Five cased electronic units, 1.9 kg together, and a fuse board ride on this part inside a robot's equipment box. It stands on four rubber mounts with M4 threads at x ±60, y -178 and 95. The units take M3 screws from above: the computer at x -125 and 35, y -150 and -80; the router at x 55 and 125, y -130; the converter at x 62 and 128, y 0; the lidar interface at x -130 and -64, y 20; the inertial sensor at x -51 and -5, y 14. The board's M3 holes are at x -10 and 70, y 42 and 82. The room is x ±146 and y -200 to 120, and nothing may strike the walls when the rubber gives. The units are wired before the box is closed. 300 a year.

Wiring on the bench calls for one plate that carries everything and drops in with four screws. A flat sheet does this: 2 mm 5052, laser cut, with no bend to get in the way of the leads.

It measures 272 × 296 mm with 6 mm corner radii. That leaves 10 mm at each side and at the front, and 14 mm at the rear, for movement on the rubber mounts. The outermost unit screw, at x -130, has its centre 6 mm inside the edge.

The twelve unit screws go into M3 clinch nuts pressed in from below. The units can then be changed from above, with the tray in place. The board stands on four pressed-in posts, which lift its solder joints off the metal. Plain 4.5 mm holes take the screws into the rubber mounts.

The laser places all the holes in one set-up. Inside the box the aluminium needs no coating.

The model, in FreeCAD:

```python
"""Tray."""

import FreeCAD as App
import Part
from FreeCAD import Vector

DECK_Z, SHEET = 230, 2
RAIL_H = 15
BOX_Z = DECK_Z + RAIL_H
TRAY_X, TRAY_Y, BUFFER_H = 136, (-190, 106), 15
TRAY_Z = BOX_Z + SHEET + BUFFER_H + SHEET
UNITS = {
    "Computer": ((-45, -115), (150, 110, 55)),
    "Router": ((90, -130), (60, 80, 26)),
    "Converter": ((95, 0), (56, 64, 32)),
    "Lidar interface": ((-97, 20), (56, 50, 28)),
    "Inertial sensor": ((-28, 14), (36, 36, 22)),
}
EAR = 10
BOARDS = {
    "Fuse board": [(x, y) for x in (-40, 40) for y in (-20, 20)],
}
FUSE_AT = (30, 62)
CLEAR = {3: 3.4, 4: 4.5, 5: 5.5}
CLINCH = {3: (4.2, 6.3, 1.5), 4: (5.4, 7.9, 2), 5: (6.4, 8.7, 2)}  # hole, body, height
POST_D = 4.2

TRAY_SCREWS = [(x, y) for x in (60, -60) for y in (-178, 95)]


def ear_holes(size):
    return [(s * (size[0] + EAR) / 2, y) for s in (-1, 1) for y in ((-35, 35) if size[1] > 100 else (0,))]


UNIT_SCREWS = [(at[0] + x, at[1] + y) for at, size in UNITS.values() for x, y in ear_holes(size)]
FUSE_SCREWS = [(FUSE_AT[0] + x, FUSE_AT[1] + y) for x, y in BOARDS["Fuse board"]]


def drill(spots, d):
    """Cutters for holes through the sheet at the (x, y) spots."""
    return [Part.makeCylinder(d / 2, SHEET + 2, Vector(x, y, TRAY_Z - SHEET - 1)) for x, y in spots]


tray = Part.makeBox(2 * TRAY_X, TRAY_Y[1] - TRAY_Y[0], SHEET, Vector(-TRAY_X, TRAY_Y[0], TRAY_Z - SHEET))
tray = tray.makeFillet(6, [e for e in tray.Edges if e.BoundBox.ZLength > SHEET / 2])
tray = tray.cut(drill(TRAY_SCREWS, CLEAR[4]) + drill(UNIT_SCREWS, CLINCH[3][0]) + drill(FUSE_SCREWS, POST_D))

result = tray
Part.show(result)
```
